Twelve of these move together in a hand-held pipette, and each draws air to lift liquid into a tip. Heights are from the crossbar's underside, with the crossbar at home.

- Draw 300 µL in a 15.3 mm stroke, airtight.
- Seal: a fixed, greased O-ring of 1 mm cord in a Ø6.6 mm groove, centred at z = −21.9 mm. It needs 20% squeeze.
- The crossbar rises 17 mm and sinks 6.5 mm from home; the seal must hold throughout.
- The cylinder's bore, Ø5.2 mm at its foot, ends at z = −47.5 mm. Keep the trapped air small.
- The piston hangs on a clip with a Ø5.4 mm hole, whose upper face is z = 0. Above it is a pocket Ø7.4 mm and 1.8 mm deep, where a rubber ring squeezed to 0.8 mm holds the piston down with about 5 N. It must float 0.2 mm sideways to find its centre.
- Steam at 121 °C.
- 60,000 a year.

A stroke of 15.3 mm for 300 µL needs 300 / 15.3 = 19.6 mm², which is a 5 mm piston. In the 6.6 mm groove that leaves 0.8 mm for the 1 mm cord, the 20% squeeze asked for.

Below its head the piston is 40.6 mm long. At the lowest point its foot stops 0.4 mm before the bore ends, so little air is left under it. At the top of the stroke the foot is still 1.7 mm below the seal's centre. A small taper at the foot leads it into the ring.

The head is 7 mm across and 1 mm thick. It rests on the clip, leaves 0.8 mm for the rubber ring and has 0.2 mm of play all round.

The piston is moulded in PEI, which keeps its size in steam. It is hollow from both ends, so the walls are about 1 to 1.8 mm and sink less than a solid rod. A web of about 2 mm between the holes keeps it airtight. The sealing face is then turned and polished, because a parting line would leak.

The part in FreeCAD (millimetres):

```python
"""Piston, standing on its foot at z = 0; the crossbar's underside, the brief's zero, is at z = 40.6.

PISTON_Z and BAR_Z are heights above the tip's lower end.
"""

import FreeCAD as App
import Part
from FreeCAD import Vector

PISTON_D = 5
PISTON_Z = 65
PISTON_HEAD_D = 7
PISTON_HEAD_H = 1
BAR_Z = 105.6
PISTON_L = BAR_Z + PISTON_HEAD_H - PISTON_Z


def revolved(*points):
    """A body of revolution about Z from (radius, height) corners."""
    corners = [Vector(x, 0, z) for x, z in points]
    section = Part.Face(Part.makePolygon(corners + corners[:1]))
    return section.revolve(Vector(0, 0, 0), Vector(0, 0, 1), 360)


r, neck = PISTON_D / 2, PISTON_L - PISTON_HEAD_H
# its sealing face is turned and polished
piston = revolved(
    (0, 6.5),
    (0.7, 6.3),
    (0.8, 1),
    (1.3, 0),
    (r - 0.3, 0),
    (r, 0.6),
    (r, neck),
    (PISTON_HEAD_D / 2, neck),
    (PISTON_HEAD_D / 2, PISTON_L),
    (1.5, PISTON_L),
    (1.15, 9.3),
    (0, 8.5),
)

result = piston
Part.show(result)
```
